A mapping camera lies lens-down on 3 mm foam pads on a flat plate in a drone, and this bracket ties it to that plate by its tripod thread. The thread is 1/4-20, in the middle of the camera's rear face, 25.5 mm above the plate; its knurled screw has a head 16 mm in diameter. Behind that face the plate is flat for 28 mm and for 26 mm to either side of the centre, and may be drilled. Cameras weigh up to 1 kg, and a nose-first bump of 8 g pulls 78 N forward on the screw. The camera comes out often, the bracket stays. Five hundred are made a year.

The camera's weight rests on the pads, so the bracket only has to stop it sliding or lifting. A bent angle in 1.5 mm 5052 aluminium is enough, cut by laser and bent once.

The upright stands flat against the camera's rear face. It is 36 mm high, so the 16 mm screw head, centred at 25.5 mm, bears fully on it. The hole is 6.6 mm for the 6.35 mm thread. The foot points away from the camera and is 20 mm long, with two 3.4 mm holes 24 mm apart and 13 mm behind the face.

In the bump the screw pulls the upright forward and the bend carries the moment: 78 N x 24.75 mm over 15 mm³ gives 129 MPa, below the yield of about 195. That sets the 40 mm width; at half of it the stress would double and the bracket would stay bent.

The part in CadQuery (millimetres):

```python
"""Camera bracket."""

import cadquery as cq

CAMERA = (67, 120, 45)
CAMERA_PAD, BRACKET_T = 3, 1.5

BRACKET, BRACKET_R, BRACKET_HOLES = (20, 40, 36), 1.5, [(-13, 12), (-13, -12)]  # foot, width, height
TRIPOD_Z, TRIPOD_HOLE = CAMERA_PAD + CAMERA[2] / 2, 6.6


def bracket_of(size, holes):
    """A bent angle whose foot points to -x."""
    foot, width, height = size
    return (
        cq.Workplane("XZ")
        .polyline([(0, 0), (0, height), (-BRACKET_T, height), (-BRACKET_T, BRACKET_T), (-foot, BRACKET_T), (-foot, 0)])
        .close()
        .extrude(width / 2, both=True)
        .edges(cq.selectors.NearestToPointSelector((0, 0, 0)))
        .fillet(BRACKET_R + BRACKET_T)
        .edges(cq.selectors.NearestToPointSelector((-BRACKET_T, 0, BRACKET_T)))
        .fillet(BRACKET_R)
        .copyWorkplane(cq.Workplane("XY"))
        .pushPoints(holes)
        .circle(1.7)
        .cutBlind(3)
    )


bracket = (
    bracket_of(BRACKET, BRACKET_HOLES)
    .copyWorkplane(cq.Workplane("YZ"))
    .pushPoints([(0, TRIPOD_Z)])
    .circle(TRIPOD_HOLE / 2)
    .cutBlind(-3)  # 1/4-20 UNC tripod screw, ISO 1222
)

result = bracket
```
